- Job: the middle plate of a robotic hand's round drive pack. It carries five gearmotors below and their guide rods above.
- Datum: plate centre. Drives stand at 54°, 126°, 198°, 270° and 342°.
- Gearmotors: axes at 20.5 mm radius, 8 mm pilot 1 mm high, two M2 threads 13 mm apart along the tangent. Each weighs 57 g and gives 0.1 N m.
- Rods: 3 mm, at 28 mm radius, held firmly. Side load is about 16 N each.
- Columns: 7 mm, above and below, at 41 mm radius and 18° + 72° steps, joined by M3 studs. The upper ones have 5 mm spigots 1.5 mm long.
- Switch boards: 11 mm wide, standing upright with their backs at 34 mm radius on each drive's angle. Two M2 screws each, 5.4 mm apart.
- Guard: wraps the rim at 47 mm radius, with M2 screws at 75°, 105°, 255° and 285°.
- Two cables in 6 mm grommets at (37, 1) and (−39, 0).
- Ten a year, dry laboratory.

Nearly everything here is a hole whose position matters, so I mill the plate from 6061. One machined plate keeps motor pilots, rod holes and column seats true to each other.

Thickness is set by the edge and the seats. An M2 thread in the rim of a 4 mm plate has 1 mm of metal on each side; 3 mm would leave half that. The column seats are reamed to 5 mm and go 2.3 mm deep with the reamer's relief, which leaves 1.7 mm below.

The rod holes are 2.98 mm, a press fit. The motors centre in 8 mm bores, and their screws pass through 2.4 mm holes.

Each switch board gets a notch 15 mm wide with its floor at 34 mm radius, so it is screwed on from outside. A 22 mm centre bore and five 11 mm windows remove metal where nothing mounts.

The part in CadQuery (millimetres):

```python
"""Motor plate."""

import math
import cadquery as cq

PRESS = 0.02  # a pressed shaft over its hole
LEAD_IN = 0.3
CLEAR = {1.6: 1.8, 2: 2.4, 2.5: 2.9, 3: 3.4, 6: 6.6}
BAYS = {"index": 342, "middle": 54, "ring": 126, "little": 198, "thumb": 270}  # the angle of the digit's drive
PACK_D = 94
COLUMN_R = 41
COLUMN_ANGLES = (18, 90, 162, 234, 306)
MOTOR_PLATE_T = 4
SPIGOT_D = 5
SPIGOT_SEAT = 1.8
GUARD_SIDES = (0, 180)
GUARD_SCREW_ANGLE = 75
GUARD_TAP = 5.3
EDGE = 0.4
BAY_R = 20.5
ROD_X = 7.5
LIMIT_X = 13.5
PILOT_D = 8
MOTOR_PCD = 13
ROD_D = 3
SWITCH_AT = (37, 1)
SOCKET_AT = (-39, 0)
PLATE_WINDOWS = [(11, 29, COLUMN_ANGLES)]
WIRE_HOLE = 6
PLATE_BORE = 22
LIMIT_SCREWS = ((-2.7, 3), (2.7, 3))
LIMIT_NOTCH, LIMIT_NOTCH_R, LIMIT_TAP = 15, 1.6, 4.2  # a limit board is screwed to the floor of a notch in the motor plate
TAP_D = 2


def polar(r, angle):
    return r * math.cos(math.radians(angle)), r * math.sin(math.radians(angle))


def in_bays(x, y=0):
    r, turn = math.hypot(BAY_R + x, y), math.degrees(math.atan2(y, BAY_R + x))
    return [polar(r, a + turn) for a in BAYS.values()]


def side_hole(x, y, angle, depth):
    """A screw's hole towards the axis, at half the plate's thickness, turned to its angle."""
    return (
        cq.Workplane("YZ", origin=(x, y, MOTOR_PLATE_T / 2))
        .circle(TAP_D / 2)
        .extrude(-depth)
        .rotate((0, 0, 0), (0, 0, 1), angle)
    )


COLUMNS = [polar(COLUMN_R, a) for a in COLUMN_ANGLES]
WIRE_HOLES = [SWITCH_AT, SOCKET_AT]
MOTOR_SCREWS = in_bays(0, MOTOR_PCD / 2) + in_bays(0, -MOTOR_PCD / 2)
GUARD_SCREWS = [middle + way * GUARD_SCREW_ANGLE for middle in GUARD_SIDES for way in (1, -1)]

plate = (
    cq.Workplane("XY")
    .circle(PACK_D / 2)
    .extrude(MOTOR_PLATE_T)
    .edges("%CIRCLE")
    .chamfer(EDGE)
)

# Through holes and windows
through = [
    (PLATE_BORE, [(0, 0)]),
    (CLEAR[3], COLUMNS),
    (PILOT_D, in_bays(0)),
    (CLEAR[2], MOTOR_SCREWS),
    (WIRE_HOLE, WIRE_HOLES),
]
through += [(d, [polar(r, a) for a in angles]) for d, r, angles in PLATE_WINDOWS]
for d, centres in through:
    plate = (
        plate.faces(">Z")
        .workplane(origin=(0, 0, MOTOR_PLATE_T))
        .pushPoints(centres)
        .hole(d)
    )

# Pressed rods, with a chamfer at each mouth
rod_hole = ROD_D - PRESS
plate = (
    plate.faces(">Z")
    .workplane(origin=(0, 0, MOTOR_PLATE_T))
    .pushPoints(in_bays(ROD_X))
    .cskHole(rod_hole, rod_hole + 2 * LEAD_IN, 90)
)

# Column seats: reamed, with room for the reamer's end
plate = (
    plate.faces(">Z")
    .workplane(origin=(0, 0, MOTOR_PLATE_T))
    .pushPoints(COLUMNS)
    .cskHole(SPIGOT_D, SPIGOT_D + 2 * LEAD_IN, 90, depth=SPIGOT_SEAT)
)
plate = (
    plate.faces(">Z")
    .workplane(origin=(0, 0, MOTOR_PLATE_T))
    .pushPoints(COLUMNS)
    .hole(SPIGOT_D - 0.2, depth=SPIGOT_SEAT + 0.5)
)

# Limit boards' notches, with the screws' holes in their floors
notch_floor = BAY_R + LIMIT_X
notch = (
    cq.Workplane("XY")
    .box(PACK_D / 2 + 2 - notch_floor, LIMIT_NOTCH, MOTOR_PLATE_T, centered=(False, True, False))
    .edges("|Z")
    .fillet(LIMIT_NOTCH_R)
    .translate((notch_floor, 0, 0))
)
for a in BAYS.values():
    plate = plate.cut(notch.rotate((0, 0, 0), (0, 0, 1), a))
    for y, _ in LIMIT_SCREWS:
        plate = plate.cut(side_hole(notch_floor, y, a, LIMIT_TAP))

# Guard screws' holes in the rim
for a in GUARD_SCREWS:
    plate = plate.cut(side_hole(PACK_D / 2, 0, a, GUARD_TAP))

result = plate
```
